- Locks a core-holding cone on the 50.8 mm steel tube of a film reel. The operator moves it by hand to suit the core's length, without tools.
- Datum: the tube's axis and the face towards the cone.
- Between this part and the cone lies a disc 1.9 mm thick. Disc and cone have three matching holes on a 62 mm circle; the cone's are tapped M3, 10 mm deep.
- The cone's bore is 51.4 mm.
- The reel's drive gives up to 6.8 N·m, shared by two cones.
- Film dust, room temperature.
- 400 are needed each year.

Each cone passes on 3.4 N·m, which is 135 N at the tube's surface. Four M6 thumb screws press on the tube. Tightened by hand to 0.5 N·m, each presses with about 0.5 / (0.2 × 0.006) = 420 N; at a friction of 0.15 the four hold 250 N.

The collar is a 6061 aluminium ring, 70 mm across, turned and bored, then drilled and tapped in a jig. Its 51.4 mm bore matches the cone's, so both slide freely. The wall is 9.3 mm thick, which gives the M6 threads one and a half diameters.

Three 3.4 mm holes run lengthwise for the M3 screws. With a length of 22 mm, standard 30 mm screws reach 6 mm into the cone. The thumb screws sit at 45° to the first of these holes, and at least 3 mm of metal remains wherever two holes pass.

The model, in FreeCAD:

```python
"""Collar."""

import math

import FreeCAD as App
import Part
from FreeCAD import Vector

M3_CLEAR = 3.4
CONE_BORE = 51.4
COLLAR_D = 70
COLLAR_L = 22
CONE_PCD = 62
THUMB_ANGLES = (45, 135, 225, 315)

bottom = Vector(0, 0, -COLLAR_L)
collar = Part.makeCylinder(COLLAR_D / 2, COLLAR_L, bottom)
bore = Part.makeCylinder(CONE_BORE / 2, COLLAR_L, bottom)
collar = collar.cut(bore)

for angle in (0, 120, 240):
    a = math.radians(angle)
    pos = Vector(CONE_PCD / 2 * math.cos(a), CONE_PCD / 2 * math.sin(a), -COLLAR_L)
    collar = collar.cut(Part.makeCylinder(M3_CLEAR / 2, COLLAR_L, pos))

for angle in THUMB_ANGLES:
    a = math.radians(angle)
    direction = Vector(math.cos(a), math.sin(a), 0)
    thumb_hole = Part.makeCylinder(6 / 2, COLLAR_D, Vector(0, 0, -COLLAR_L / 2), direction)
    collar = collar.cut(thumb_hole)

result = collar
Part.show(result)
```
